This part turns on two 25 x 52 x 15 angular-contact bearings under a lifting arm and carries an interchangeable tool: 785 N downward and 396 Nm of tilt when the tool is knocked. Heights count from the lower bearing's underside: the bearings lie at 0 to 15 and 65 to 80 with a 50 mm spacer between their inner rings, a brake plate 88 across is screwed on at 81 with six M6 on a 70 circle, and the tool's socket, 74 in bore and 88 outside, comes up to 40 and is held by six M6 screws from the side at 30. An air elbow with a flat foot 16 across and an M8 stud 10 long also needs a seat in the side at 56, and a spanner must reach the bearing nut below 0; 60 are needed a year.

The tilt becomes a pair of forces, 396 / 0.065 = 6.1 kN at each bearing. Over a 52 x 15 seat that is 7.8 MPa, which aluminium bears easily, and it saves weight at the end of the arm.

The housing is turned from hollow bar. The outside steps from 88 to 73.94, and this step locates the tool, whose weight hangs on the six side screws. A 46 bore between the seats leaves a shoulder for each outer ring. The shoulders are 50 apart, like the spacer, so the nut can be drawn tight without overloading the balls.

The seats are 51.98, a tight fit for the outer rings. The top threads sit midway in the wall between 52 and 88. The side threads go through 14 mm of metal. The air elbow sits on a flat 18 across and 1 deep, cut round its M8 hole: on the round side its flat foot would touch along a line and stand 0.7 clear at its edges. The flat leaves 11 of thread for the stud, which is 10 long. The body ends at 0, so the nut stays open to a spanner all round.

CAD program (build123d, mm):

```python
"""Swivel housing. Its step is the tool flange: 74 across, with six M6 round it. It ends above the nut, which a spanner reaches from all sides.
The lower bearing's underside, height 0 in the brief, is at z = -337 here."""

from math import cos, radians, sin
from build123d import *

PITCH = {5: 0.8, 6: 1, 8: 1.25, 10: 1.5, 12: 1.75}
FINE = 1.5  # pitch of nuts, noses and fittings from M14 up
ANGULAR = (25, 52, 15)
TIGHT = 0.02
LUG_T = 15
LUG_GAP = 3
SWIVEL_DISC_Z = -238
SWIVEL_D = 88
SWIVEL_STEP_Z = -297
SWIVEL_STEP_D = 74
SWIVEL_WAIST = 46
SWIVEL_TOP, SWIVEL_LUG_PCD = SWIVEL_DISC_Z - LUG_GAP - LUG_T, 70
SWIVEL_UPPER_Z = -272
SWIVEL_LOWER_Z = -337
SOCKET_SCREW_Z = -307
ENTRY_ANGLE = -60
ENTRY_Z = -281
ENTRY_FLAT_D, ENTRY_FLAT_DEPTH = 18, 1  # seat of the air elbow's foot, which is 16 across
Z = Vector(0, 0, 1)
UNDER = (Align.CENTER, Align.CENTER, Align.MAX)


def polar(r, angle, *z):
    return (r * cos(radians(angle)), r * sin(radians(angle)), *z)


def circle_of(d, count, z, start=0):
    return [polar(d / 2, start + 360 * k / count, z) for k in range(count)]


def half_section(*steps, edge=0.5):
    """A turned section through (diameter, z), out along the bottom and up the outside, with its square edges broken; a third number rounds a shoulder."""
    points = [Vector(d / 2, z) for d, z, *_ in steps]
    with BuildSketch(Plane.XZ) as sketch:
        Polygon(*points, align=None)
        for a, b, c, (_, _, *r) in zip(points[-1:] + points, points, points[1:] + points[:1], steps):
            into, out = b - a, c - b
            if r:
                fillet(sketch.vertices().sort_by_distance(b)[0], r[0])
            elif edge and b.X > 4 and into.cross(out).Z > 0 and abs(into.dot(out)) < 1e-6 and min(into.length, out.length) > 2 * edge:
                chamfer(sketch.vertices().sort_by_distance(b)[0], edge)
    return sketch.sketch


def drill(d, depth, face, *spots):
    """Holes that enter at the spots, from the side that 'face' points to."""
    with Locations(*[Plane(spot, z_dir=face) for spot in spots]):
        Cylinder(d / 2, depth, align=UNDER, mode=Mode.SUBTRACT)


def tap(d, depth, face, *spots, pitch=None):
    """Blind threads; the core hole runs on for three pitches."""
    pitch = pitch or PITCH.get(d, FINE)
    drill(d, depth, face, *spots)
    drill(round(d - pitch, 1), depth + 3 * pitch, face, *spots)


seat, lower, step = ANGULAR[1] - TIGHT, SWIVEL_LOWER_Z + ANGULAR[2], SWIVEL_STEP_D - 0.06
with BuildPart() as part:
    revolve(half_section((seat, SWIVEL_LOWER_Z), (step, SWIVEL_LOWER_Z), (step, SWIVEL_STEP_Z), (SWIVEL_D, SWIVEL_STEP_Z), (SWIVEL_D, SWIVEL_TOP), (seat, SWIVEL_TOP),
                         (seat, SWIVEL_UPPER_Z), (SWIVEL_WAIST, SWIVEL_UPPER_Z), (SWIVEL_WAIST, lower), (seat, lower), edge=0.8), Axis.Z)
    tap(6, 12, Z, *circle_of(SWIVEL_LUG_PCD, 6, SWIVEL_TOP))
    for x, y, z in circle_of(step, 6, SOCKET_SCREW_Z, 30):
        drill(6, (step - SWIVEL_WAIST) / 2 + 1, (x, y, 0), (x, y, z))
    tap(8, 12, polar(1, ENTRY_ANGLE), polar(SWIVEL_D / 2, ENTRY_ANGLE, ENTRY_Z))
    drill(ENTRY_FLAT_D, ENTRY_FLAT_DEPTH, polar(1, ENTRY_ANGLE), polar(SWIVEL_D / 2, ENTRY_ANGLE, ENTRY_Z))  # leaves 11 of thread

result = part.part
```
